Beginners hit things with their propellers. This part carries the propeller of a training quadcopter on its motor shaft and must let it tilt off in a strike, without harm to blade or shaft.

- Shaft: 3 mm, standing 9.5 mm above the motor's top. It has two opposed flats, 0.2 mm deep, centred 3 mm above the motor.
- Propeller: hub 13 mm across and 7 mm high, bore 6 mm.
- A rubber ring, 13 mm inside with a 2 mm cord, is stretched over the hub and needs an anchor on both sides below it.
- 6,000 rpm, 0.06 N m, 4 N of lift.
- The propeller is changed without tools; the holder itself may need one.
- Four a year.

The propeller must run true, yet leave easily. So it sits on a 5.85 mm spigot with a land only 1 mm high, followed by 2 mm of cone at 20 degrees a side. Once the hub lifts past the land, it is free to tilt.

Below is a collar 12 mm across and 6 mm high. Two M3 threads cross it at 3 mm, level with the shaft's flats. Screws 8 mm long bear there, 1.3 mm from the axis, and leave their heads 3.3 mm clear of the collar. That gap is the ring's anchor, so the same screws take the shaft's torque and hold the rubber. Each thread is 4.5 mm long, enough in aluminium. Only these screws keep the holder on the shaft, so they are set with medium-strength thread locker. Bare threads would cut the ring: before they go in, each screw gets thin shrink tubing, 0.25 mm thick, over its shank and the rim of its head. It ends short of the collar, so that the screw's tip still bears, and leaves the ring 3.05 mm of the gap.

The whole is 9 mm high, and the shaft ends 0.5 mm above it. It is turned from bar, with the 3 mm bore reamed in line with the spigot for balance, then drilled, tapped and anodised.

The part in FreeCAD (millimetres):

```python
"""Propeller holder."""

from math import radians, tan
import FreeCAD as App
import Part
from FreeCAD import Vector

SHAFT_D = 3
HOLDER_D, HOLDER_H, HOLDER_CHAMFER = 12, 6, 0.4
SPIGOT_D, SPIGOT_H, SPIGOT_LAND, SPIGOT_CONE = 5.85, 3, 1, 20  # in the propeller's 6 mm bore
SPIGOT_TIP = SPIGOT_D - 2 * (SPIGOT_H - SPIGOT_LAND) * tan(radians(SPIGOT_CONE))
HOLDER_SCREW = 3

# the spigot's short land centres the propeller, and its cone lets it tilt off in a strike
holder = Part.makeCylinder(HOLDER_D / 2, HOLDER_H)
rims = [e for e in holder.Edges if isinstance(e.Curve, Part.Circle)]
holder = holder.makeChamfer(HOLDER_CHAMFER, rims)
land = Part.makeCylinder(SPIGOT_D / 2, SPIGOT_LAND, Vector(0, 0, HOLDER_H))
cone = Part.makeCone(SPIGOT_D / 2, SPIGOT_TIP / 2, SPIGOT_H - SPIGOT_LAND,
                     Vector(0, 0, HOLDER_H + SPIGOT_LAND))
holder = holder.fuse(land).fuse(cone).removeSplitter()

bore = Part.makeCylinder(SHAFT_D / 2, HOLDER_H + SPIGOT_H + 2, Vector(0, 0, -1))
holder = holder.cut(bore)
mouth = [e for e in holder.Edges
         if isinstance(e.Curve, Part.Circle)
         and abs(e.Curve.Radius - SHAFT_D / 2) < 1e-4
         and abs(e.CenterOfMass.z) < 1e-4]
holder = holder.makeChamfer(HOLDER_CHAMFER, mouth)

screw = Part.makeCylinder(HOLDER_SCREW / 2, 2 * HOLDER_D, Vector(0, 0, -HOLDER_D))
screw.rotate(Vector(0, 0, 0), Vector(1, 0, 0), 90)
screw.translate(Vector(0, 0, HOLDER_H / 2))
holder = holder.cut(screw)  # M3, both sides

result = holder
Part.show(result)
```
